Background: a screw passes through a soft silicone plug that seals a water chamber. Its head, inside the chamber, has to squeeze the whole plug and not sink into it.

- The chamber is half-round: 16.7 mm wide, flat at 1.5 mm and crown at 8.5 mm above the datum face.
- The screw is M3 with a 5.5 mm head, on an axis 5 mm above the datum.
- The plug behind it fills the chamber and is squeezed by 0.3 mm. It is cast onto this part.
- The part lies in water at up to 4 bar for its whole life.
- It must not touch or cut the chamber's silicone wall.
- 100 a year.

Under the bare head only about 17 mm² of silicone would carry the clamp load. A plate of nearly the chamber's shape raises that to about 72 mm².

Its outline is the chamber's less 0.2 mm all round, so it clears the wall. The two corners, which would point at the silicone, are rounded to 0.8 mm. That makes it 15.7 mm wide and 6.6 mm high. The 3.2 mm hole clears the screw and leaves 1.7 mm of metal above and below.

Stainless steel 316 suits the constant water, and 1 mm sheet is stiff over these short overhangs. A laser cuts the flat outline, and tumbling takes off every edge that could start a tear.

CAD program (build123d, mm):

```python
"""Backing plate. It lies flat: the datum face, which is the flat face of the silicone body, is at y = 0, and heights above it run along +y."""

import math
from build123d import *

BODY_W = 20
BODY_H = BODY_W / 2
WALL = 1.5  # leaves a chamber of 16.7 x 7
EDGE_R = 0.8
PORT_Z = (WALL + BODY_H - WALL) / 2
PORT_CLEAR = 3.2
BACKING_T = 1


def section(grow, crown=0.0, corner=0.0):
    """The body's half-round section across x, grown all round."""
    radius, base = BODY_H + grow + crown, -grow
    half = math.sqrt(radius ** 2 - base ** 2)
    with BuildSketch(Plane.YZ) as sketch:
        with BuildLine():
            ThreePointArc((half, base), (0, radius), (-half, base))
            Line((-half, base), (half, base))
        make_face()
        if corner:
            fillet(sketch.vertices(), corner)
    return sketch.sketch.face()


def plate_outline(grow):
    with BuildSketch() as outline:
        add(Plane.YZ.to_local_coords(section(grow, corner=EDGE_R)))
        with Locations((0, PORT_Z)):
            Circle(PORT_CLEAR / 2, mode=Mode.SUBTRACT)
    return outline.sketch


BACKING_GROW = -WALL - 0.2

with BuildPart() as plate:
    extrude(plate_outline(BACKING_GROW), BACKING_T, dir=(0, 0, 1))

result = plate.part
```
